- Front ring of a tilting camera head on a small drone. It also clamps the head's upper and lower halves together at the front.
- Datum: the head's front shoulder, on the lens axis.
- A round neck, 19.6 mm across, stands 2 mm out of the shoulder. On its top and bottom is a lug 5 mm wide and 0.42 high, with its catching face 0.8 mm out.
- Camera barrel: 6.6 mm across, ending 1.8 mm out. Its front glass, 3.1 mm across, ends 2.5 mm out.
- The head turns in a recess 23.6 mm wide.
- Loads: a 10 N knock on the front. At full downward tilt the rim meets a 3 mm wide stop, 2.0 to 2.9 mm out, with 3 N.
- It goes on once the halves are closed round the camera, pushed straight from the front, with no tool.
- 200,000 a year.

A plain round cap can do both jobs if it snaps. Inside the skirt runs a bead of 19.64 mm, which must pass lugs that stand at 20.44. That is 0.4 mm a side. The skirt can't go oval, as the neck leaves the bead only 0.02 mm a side. But with only two lugs it bulges over each and stretches by about 1% round the bead, where a lug all round would ask for 4%, and moulded polypropylene allows that. To strip off its core, the whole bead must stretch from 19.64 to 20.48 mm, or 4.3%, which polypropylene still warm from the mould allows too.

The outside is 22 mm, so 0.8 mm stays free on each side of the recess. The skirt is about 0.75 mm thick and the face the same. The rim stands 3.8 mm out, 1.3 mm ahead of the glass, so a flat wall meets the rim first.

The lens hole is 3.2 mm, 0.05 clear of the glass all round, and flares to 5.2 at the front to keep out of the picture. Its inner edge lies 2.3 mm out and stops 0.5 mm short of the barrel, so a knock on the rim goes into the head's shoulder and not into the camera. A knock on the middle of the face sets the size of that gap. Taken as a plate held at its edge, 10.24 mm from the axis, with a stiffness of 54 N mm for 0.75 mm of polypropylene, the face bends inward under 10 N by 10 × 10.24² / (16π × 54), or about 0.4 mm. That leaves 0.1 mm to the barrel, where a gap of only 0.1 mm would let the hole's edge strike it. A shallow groove and a low ridge on the face frame the lens.

The model, in build123d:

```python
"""Lens bezel. Snapped over the neck of both halves of the head. Back face at z = 0, the lens looks along +z."""

from build123d import *

NECK_D = 19.6
BEZEL_D, BEZEL_L, LENS_D = 22, 3.8, 3.2
BEZEL_BEAD = 0.6
BEZEL_BARB = 0.4

r, bead, face = BEZEL_D / 2, NECK_D / 2 + 0.02, BEZEL_L
bore = bead + BEZEL_BARB + 0.02
with BuildPart() as bezel:
    with BuildSketch(Plane.XZ):
        Polygon((bead + 0.25, 0), (r, 0), (r - 0.05, face - 0.6), (r - 0.7, face), (9.7, face), (9.5, face - 0.4), (9, face - 0.4), (8.8, face - 0.1), (8.2, face - 0.1), (8, face - 0.35),
                (2.6, face - 0.35), (LENS_D / 2, face - 1.2), (LENS_D / 2, face - 1.5), (2.6, face - 1.5), (3.3, face - 1.1), (bore, face - 1.1), (bore, BEZEL_BEAD + 0.2), (bead, BEZEL_BEAD), (bead, 0.3), align=None)
    revolve(axis=Axis.Z)

result = bezel.part
```
